Behind the front wall of a benchtop centrifuge, this part carries the lid lock: catch, solenoid and two switches. Measured from the catch's 4 mm pivot, x toward the solenoid, y up and z outward with the catch running at z = 8, a second 4 mm pivot stands at (0, 28); two housing bosses for 2.9 mm screws end, facing down, at (-21.5, 31, 7.3) and (30.3, -39.4, 25.2); the solenoid's top face lies at y = -40.9 with M3 threads at x = 20.3 and 40.3, z = 8; and the switches' M2 screws sit 9.5 mm apart, side by side about (25.8, 29.3) and upright about (21.5, -7). Solenoid and switches must be adjustable by about 1 mm either way, a 200 N pull at the lid's front edge lifts the pivot with 200 x 251 / 233 = 215 N, and 4,000 are needed a year.

The lock's parts must keep their places to each other, so all of them sit on one sheet and the lock can be set before it goes into the housing. The frame is laser cut from 1.5 mm galvanised steel and bent twice.

A small ear at the top and a 32 mm wide shelf at the bottom stick out to the two bosses. Both bosses face down onto them, so a pull on the lid presses the frame against the housing instead of hanging it on the screws. The solenoid hangs under the same shelf.

The ear takes 215 x 30.3 / 51.8 = 126 N and sees 126 x 6.5 / 4.5 = 182 N/mm² at its bend. That is much for this steel, so the pull must be tested. Both pivot holes are drilled in a jig, since their distance guides the catch.

Slots allow the setting: 5 x 3.4 mm along the solenoid's stroke, 4 x 2.2 mm upright for the upper switch and level for the lower one. A 1.6 mm notch beside the ear lets it fold without tearing the sheet.

The part in build123d (millimetres):

```python
"""Lock frame; y is measured from the bench, 98 mm below the catch's pivot."""

from build123d import *

LOCK_T = 1.5
CATCH_Z = 8
PIVOT_Y = 98
GUIDE_Y = 126
EAR, EAR_W, EAR_REACH, SHELF_W, SHELF_REACH = (-21.5, 129), 12, 7.3, 32, 25.2
PIVOT_D = 4
SOLENOID_AXIS = 13.1
SOLENOID_HOLES = 20
PLUNGER_X = -6
PLUNGER_Y = 44
PLUNGER_EYE = 31.3
STROKE = 5
SOLENOID_X = PLUNGER_X + STROKE + PLUNGER_EYE
SWITCH_AT = (25.8, 127.3)
SWITCH_HOLES = 9.5
CATCH_SWITCH_AT = (21.5, 91)
SHELF = Pos(SOLENOID_X, PLUNGER_Y + SOLENOID_AXIS) * Rot(Z=180)
SWITCH_SCREWS = [(SWITCH_AT[0] + s * SWITCH_HOLES / 2, SWITCH_AT[1]) for s in (-1, 1)]
CATCH_SWITCH_SCREWS = [(CATCH_SWITCH_AT[0], CATCH_SWITCH_AT[1] + s * SWITCH_HOLES / 2) for s in (-1, 1)]


def upstand(outline, width, t, radius=None):
    """A flange bent up from sheet that lies on z = 0; its outer face is y = 0."""
    outer = (radius or t) + t
    with BuildPart() as bend:
        with BuildSketch(Plane.XZ.offset(outer)):
            Rectangle(width, t, align=(Align.CENTER, Align.MIN))
        revolve(axis=Axis((0, -outer, outer), (1, 0, 0)), revolution_arc=90)
        extrude(Plane.XZ * outline, t)
    return bend.part


def lug(width, reach, hole, t):
    with BuildSketch() as outline:
        with Locations((0, 2 * t)):
            Rectangle(width, reach + hole + 1 - 2 * t, align=(Align.CENTER, Align.MIN))
        fillet(outline.vertices().group_by(Axis.Y)[-1], 5)
        with Locations((0, reach)):
            Circle(hole / 2, mode=Mode.SUBTRACT)
    return outline.sketch


def lock_back():
    left, right, ear = EAR[0] - EAR_W / 2, SOLENOID_X + SHELF_W / 2, EAR[1] - 2 * LOCK_T
    foot, top, relief = SHELF.position.Y + 2 * LOCK_T, 134, left + EAR_W + 1.6
    with BuildSketch() as back:
        Polygon((left, ear), (left, ear - 8), (right - SHELF_W, foot + 12), (right - SHELF_W, foot), (right, foot), (right, PIVOT_Y), (SWITCH_AT[0] + 10, top),
                (relief, top), (relief, ear - 3), (left + EAR_W, ear - 3), (left + EAR_W, ear), align=None)
        fillet(back.vertices().group_by(Axis.Y)[-1], 2)
        with Locations((0, PIVOT_Y), (0, GUIDE_Y)):
            Circle(PIVOT_D / 2, mode=Mode.SUBTRACT)
        with Locations(*SWITCH_SCREWS):  # slots set the switching points
            SlotOverall(4, 2.2, rotation=90, mode=Mode.SUBTRACT)
        with Locations(*CATCH_SWITCH_SCREWS):
            SlotOverall(4, 2.2, mode=Mode.SUBTRACT)
    return back.sketch


def lock_flanges():
    """The ear and the solenoid's shelf: place, outline and width at the bend."""
    with BuildSketch() as shelf:
        with Locations((0, 2 * LOCK_T)):
            Rectangle(SHELF_W, SHELF_REACH + 0.5, align=(Align.CENTER, Align.MIN))
        chamfer(shelf.vertices().group_by(Axis.Y)[-1], 12)
        with Locations((0, SHELF_REACH)):
            Circle(1.8, mode=Mode.SUBTRACT)
        with Locations((0, CATCH_Z)), GridLocations(SOLENOID_HOLES, 1, 2, 1):  # slots set the stroke
            SlotOverall(5, 3.4, mode=Mode.SUBTRACT)
    return [(Pos(*EAR), lug(EAR_W, EAR_REACH, 3.1, LOCK_T), EAR_W), (SHELF, shelf.sketch, SHELF_W)]


with BuildPart() as frame:
    extrude(lock_back(), LOCK_T)
    for place, outline, width in lock_flanges():
        add(place * upstand(outline, width, LOCK_T))

result = frame.part
```
